In a spin rinse dryer rotor, this rail carries and guides the right foot of a plastic wafer cassette between a 270 mm rear disc and a front ring of 270 mm outside and 204 mm bore, both 316L plate with facing sides 154 mm apart. Measured from the rotor's axis, the seated foot's underside lies 90.5 mm down and its outer edge 45.5 mm to the right, with 0.75 mm of side play; the cassette enters through the ring up to 1 mm off centre, must be lined up within 12 mm behind it, and stops 3 mm short of the disc. At 3,200 rpm the foot presses outward with 453 N, and the loaded cassette is 8,070 g mm heavy toward its feet, so weight on this side counts against balance; the rail sees deionized water, acid traces and nitrogen at up to 60 °C, must not hold water, and 200 are needed a year.

At top speed the rail loads itself more than the cassette does: 0.200 kg x 0.1059 m x 335² is 2,380 N, against 453 N from the foot. It therefore spans the full 154 mm and is welded to both disc and ring.

I mill it from cold-drawn 316L flat, which resists the rinse and yields at about 500 MPa. Welding may soften the ends, so they need a proof spin.

The section is an open rebate. A 6.75 mm floor carries the foot and a 3.25 mm lip guides its edge. Over the first 12 mm the floor falls 3 mm and the lip opens toward the ring. Where the lip starts it is open by at least 0.8 mm, and a foot 1 mm off needs 0.25 mm, so it runs in. The lip ends 16 mm short of the disc, which lets water run off there. It also starts 5 mm from the ring, cut down to the floor; the 2.5 mm weld fillet leaves half of that gap open. A lip that ran on to the ring would hold water at speed: the corner of floor and lip would lie 105.4 mm from the axis, and the ring dams it up to its bore at 102 mm, so a pool up to 3.4 mm deep would stay in the lead-in.

The back tapers from the 10 mm width to 4 mm. That removes 43.5 mm² x 154 mm, or 54 g, about 103 mm below the axis, where it would add to the cassette's imbalance.

CAD program (CadQuery, mm):

```python
"""Right foot rail. Origin: its outer back corner at the ring, 49.5 right of the rotor's axis and 108 below it; x runs left, y up, z to the disc."""

from math import atan, cos, degrees, radians
import cadquery as cq

OVER_FEET = 91
BAY_PLAY = 1.5  # the same as at the cassette's 178 mm flanges: 0.8 for their growth at 60 C, 0.2 for the welding fixture
SPAN = 154
LEAD_L, LEAD_ANGLE, LIP_EDGE = 12, 14, 0.75  # lead-in of each rebate: length, slope of its floor, what its flare would leave of the lip at the ring
RAIL_X = 49.5
RAIL_T, RAIL_W, RAIL_WEB = 10, 29, 17.5
RAIL_LIP = RAIL_X - (OVER_FEET + BAY_PLAY) / 2
RAIL_BACK, RAIL_TAPER = 4, 14.5  # tapered toward the rim, to offset the load
LIP_GAP = 16  # the lips end short of the disc, so that water runs off
LIP_START = 5  # the lip starts short of the ring too, so that the lead-in drains at speed


def flare(lip):
    """The angle at which a lip opens toward the ring."""
    return degrees(atan((lip - LIP_EDGE) * cos(radians(LEAD_ANGLE)) / LEAD_L))


def support(thick, wide, web, lip):
    """A rebated bar along z: outer face at x = 0, back at y = 0, the lip along the outer face."""
    lead_in = (
        cq.Workplane("XY")
        .box(wide, wide, 3 * LEAD_L, centered=(False, False, True))
        .rotate((0, 0, 0), (0, 1, 0), flare(lip))
        .rotate((0, 0, 0), (1, 0, 0), -LEAD_ANGLE)
        .translate((lip, web, LEAD_L))
    )
    # The same cutter, moved outward, clears the lip at the ring down to the sloping floor
    run_off = lead_in.translate((-lip, 0, 0)).intersect(cq.Workplane("XY").box(lip, wide, LIP_START, centered=False))
    return (
        cq.Workplane("XY")
        .box(thick, web, SPAN, centered=False)
        .union(cq.Workplane("XY").box(lip, wide, SPAN - LIP_GAP, centered=False))
        .cut(lead_in)
        .cut(run_off)
    )


taper = (
    cq.Workplane("XY")
    .polyline([(RAIL_BACK, 0), (RAIL_T, 0), (RAIL_T, RAIL_TAPER)])
    .close()
    .extrude(SPAN)
)
rail = support(RAIL_T, RAIL_W, RAIL_WEB, RAIL_LIP).cut(taper)

result = rail
```
